A rubber shaft seal for 30 mm, with two lips, keeps wet grit out of a sprocket's bearings, but the shaft there is only 24.96 mm in diameter. This part gives the lips their running surface. It fills the 12 mm between the bearing's inner ring, 33.6 mm across, and the sprocket's hub, and passes on the end bolt's clamping force of about 25 kN. From the bearing face, the lips run at about 3 and 8 mm. The part is slid on first; the seal is then pressed into its housing over it, from the hub's end. The shaft turns at up to 150 rpm. Ten are needed a year.

Grit under a lip cuts a groove in soft steel, and water rusts a plain one, so the sleeve is 420 stainless, hardened to 50 HRC. It is turned from bar, hardened, then ground on bore and outside, because hardening moves it and the lips need a smooth, round track.

The bore is 25 mm, which slides on the shaft with 0.04 mm of play. A worn sleeve can then be changed without touching the shaft. The outside is 30 mm, and the length of 12 mm fills the gap, so the bolt clamps ring, sleeve and hub as one stack. At the narrower end face, the hub's bore chamfer and keyway leave about 117 mm² in contact: 25,000 N / 117 mm² is about 210 MPa, low for hardened steel and below the 305 MPa or so at which the hub's plain C45 yields.

One end tapers by 0.5 mm over the last 1.5 mm, as a lead for a rubber lip. The taper starts 10.5 mm from the bearing, beyond both lips. A 30 mm seal needs a lead that starts at 27.5 mm or less, or a lip can catch on the sleeve's end and fold under. Tapered that far, the end face would keep only about 57 mm² in contact with the hub: 25,000 N / 57 mm² is about 440 MPa, well above the hub's 305. So the taper stops at 29 mm, and the seal is fitted over a greased plastic cone, slid on the shaft against the sleeve, which gives the rest of the lead: 25 mm in the bore, and widening from 27 to 29 mm outside. The cone goes on before the hub's key is fitted, and comes off once the seal is in; one cone serves for all the sleeves.

The model, in CadQuery:

```python
"""Seal sleeve. Hardened; the stock is what is ground off each side.
The seal is fitted over a cone, since the tapered end stays wide enough to bear on the hub."""

import cadquery as cq

LEAD_IN = 0.5
SHAFT_D = 25
SHAFT_COLLAR = 30
SLEEVE_L = 12


def half_section(points):
    """An outline of (radius, z) to revolve about Z."""
    return cq.Workplane("XZ").polyline(points).close()


stock = 0

bore, out = SHAFT_D / 2, SHAFT_COLLAR / 2
result = half_section([
    (bore + 0.3, 0),
    (out + stock, 0),
    (out + stock, SLEEVE_L - 1.5 - 3 * stock),
    (out - LEAD_IN, SLEEVE_L),
    (bore - stock, SLEEVE_L),
    (bore - stock, 0.3 + stock),
]).revolve(360, (0, 0, 0), (0, 1, 0))
```
